Four 4 mm air tubes and two 3 mm cables enter a robot's turning shoulder beside a drive shaft. As the arm swings through 200° they wind round a fixed sleeve. Design the piece that leads them in.

Sizes are from the shaft's axis and from this piece's rear face; left and right are as seen from the front:

- The sleeve is 22 mm outside, starts at the rear face and must be held still.
- A guide tube, 32.1 mm bore and 35 mm outside, surrounds the sleeve from 30 mm forward. It is held by this piece too, on the same axis.
- The leads come in from the upper left. They must slide lengthwise but not jump out, and must go in without being threaded from an end.
- The only fixing face is a wall 58 mm to the right.
- A moving bar passes on the right, up to 14 mm above the axis. A motor comes within 27 mm of the axis at the lower left.
- 150 a year.

Six leads rub here on every pick, so the piece is acetal, which slides well without grease. It is milled from the solid.

The comb is an 8 mm plate with six seats, 17° apart on a 21.5 mm radius. Each seat is 0.4 mm wider than its lead, so the lead slides. Its mouth is only 0.8 of the lead's diameter, so the lead snaps in from outside and stays. The comb's outer radius is 25 mm, which clears the motor.

A boss in front holds the other two pieces. Its 22.1 mm bore takes the sleeve, and its 32 mm outside takes the guide tube. The boss covers about 250° and is open at the upper left, where the leads dip in between sleeve and guide. They drop 8 mm on the way, and so bear on the front edges of their seats, which would chafe them if left sharp. The swing also winds the outermost leads against the front edges of the boss's two ends. So each seat is rounded by 0.5 mm at both faces, and the boss likewise all round its front. The mouths' own edges stay plain, since a lead meets them only as it snaps in.

The arm to the wall starts 18 mm above the axis, so the moving bar passes 4 mm below it. Two M3 screws hold its foot.

The part in FreeCAD (millimetres):

```python
"""Hose comb. x runs forward along the shaft's axis, with the rear face at x = -187; y is to the right and z up."""

import math
import FreeCAD as App
import Part
from FreeCAD import Vector

X, Y, Z = Vector(1, 0, 0), Vector(0, 1, 0), Vector(0, 0, 1)
WALL_Y = 58  # face of the wall that carries the foot
WAY_R = 20.5
COMB_X, COMB_T, COMB_HUB, COMB_R, COMB_ARM, COMB_FOOT = -187, 8, 16, 25, (18, 30), (8, 58)  # the comb leads the hoses into their guide
COMB_SEATS = [(178 - 17 * k, d) for k, d in enumerate((4, 4, 4, 4, 3, 3))]  # angle and lead
COMB_EDGE = 0.5  # rounding of the edges on which the leads rub
SLEEVE_D = 22
GUIDE_X = (-157, -75)
GUIDE_D = 35
BOSS_END = -146
BOSS_SPAN = (200, 430)
LEAD_IN = 0.5


def arm(r, angle, centre=(0, 0)):
    return centre[0] + r * math.cos(math.radians(angle)), centre[1] + r * math.sin(math.radians(angle))


def across(x, points):
    """Places (y, z) points on the plane at x."""
    return [Vector(x, y, z) for y, z in points]


def arc(x, r, span):
    return Part.Arc(*across(x, [arm(r, t) for t in (span[0], sum(span) / 2, span[1])])).toShape()


def drill(spots, way, d, depth):
    """A round cutter at each spot."""
    return [Part.makeCylinder(d / 2, depth, s, way) for s in spots]


def seat(spot, way, d, depth):
    """A bored or reamed seat with its lead-in."""
    return [Part.makeCone(d / 2 + LEAD_IN, d / 2, LEAD_IN, spot, way), Part.makeCylinder(d / 2, depth, spot, way)]


def arc_slot(x, r, span, width):
    """A curved slot with round ends."""
    a, b, half = *span, width / 2
    ends = []
    for angle, tip in ((a, a - 90), (b, b + 90)):
        points = [arm(r + half, angle), arm(half, tip, arm(r, angle)), arm(r - half, angle)]
        ends.append(Part.Arc(*across(x, points)).toShape())
    return Part.Face(Part.Wire([arc(x, r + half, span), ends[1], arc(x, r - half, span), ends[0]]))


(under, over), (thick, top), span = COMB_ARM, COMB_FOOT, (COMB_SEATS[-1][0] - 15, COMB_SEATS[0][0] + 10)

# the plate: hub, sector of the seats, arm and foot
root = math.degrees(math.atan2(under, 2 * under))  # where the arm's underside leaves the hub
corners = [arm(COMB_HUB, root), (2 * under, under), (WALL_Y, under), (WALL_Y, top), (WALL_Y - thick, top),
           (WALL_Y - thick, over), (under, over), arm(COMB_R, span[0])]
outline = Part.Wire(Part.makePolygon(across(COMB_X, corners)).Edges + [
    arc(COMB_X, COMB_R, span),
    Part.LineSegment(*across(COMB_X, [arm(COMB_R, span[1]), arm(COMB_HUB, span[1])])).toShape(),
    arc(COMB_X, COMB_HUB, (span[1], root + 360)),
])
comb = Part.Face(outline).extrude(X * COMB_T)

# inside corners rounded, as a cutter leaves them
inside = across(COMB_X + COMB_T / 2, [corners[0], corners[1], corners[5], corners[7], arm(COMB_HUB, span[1])])
comb = comb.makeFillet(3.5, [e for e in comb.Edges if any(e.CenterOfMass.distanceToPoint(c) < 1e-3 for c in inside)])

# the guide's boss, open where the leads go in
boss = arc_slot(COMB_X + COMB_T, (SLEEVE_D / 2 + COMB_HUB) / 2, BOSS_SPAN, COMB_HUB - SLEEVE_D / 2)
comb = comb.fuse(boss.extrude(X * (BOSS_END - COMB_X - COMB_T))).removeSplitter()

# seats and their mouths, drawn at the top and turned to their angles
seats, mouths = [], []
for angle, d in COMB_SEATS:
    hole = Part.makeCylinder(d / 2 + 0.2, COMB_T, Vector(COMB_X, 0, WAY_R + 1), X)
    mouth = Part.makeBox(COMB_T, 0.8 * d, COMB_T, Vector(COMB_X, -0.4 * d, WAY_R + 1))
    seats.append(hole.rotated(Vector(), X, angle - 90))
    mouths.append(mouth.rotated(Vector(), X, angle - 90))

comb = comb.cut(seats)
comb = comb.makeFillet(COMB_EDGE, [e for e in comb.Edges if len(e.Vertexes) == 1])  # the seats' rims, the only closed edges while the seats are whole holes
comb = comb.makeFillet(COMB_EDGE, [e for e in comb.Edges if abs(e.CenterOfMass.x - BOSS_END) < 1e-3])  # the boss's front
comb = comb.cut(mouths)  # the seats' mouths

comb = comb.cut(seat(Vector(COMB_X, 0, 0), X, SLEEVE_D + 0.1, BOSS_END - COMB_X))

comb_screws = [Vector(COMB_X + COMB_T / 2, WALL_Y - thick, z) for z in (38, 53)]
sleeve_screw = Vector(COMB_X + COMB_T / 2, 0, -SLEEVE_D / 2 - 5)
guide_screw = Vector((GUIDE_X[0] + BOSS_END) / 2, GUIDE_D / 2, 0)
comb = comb.cut(
    drill(comb_screws, Y, 3.4, thick)  # clearance for M3
    + drill([sleeve_screw - Z], Z, 4, COMB_T)
    + drill([guide_screw], -Y, 3, COMB_T)
)

result = comb.removeSplitter()
Part.show(result)
```
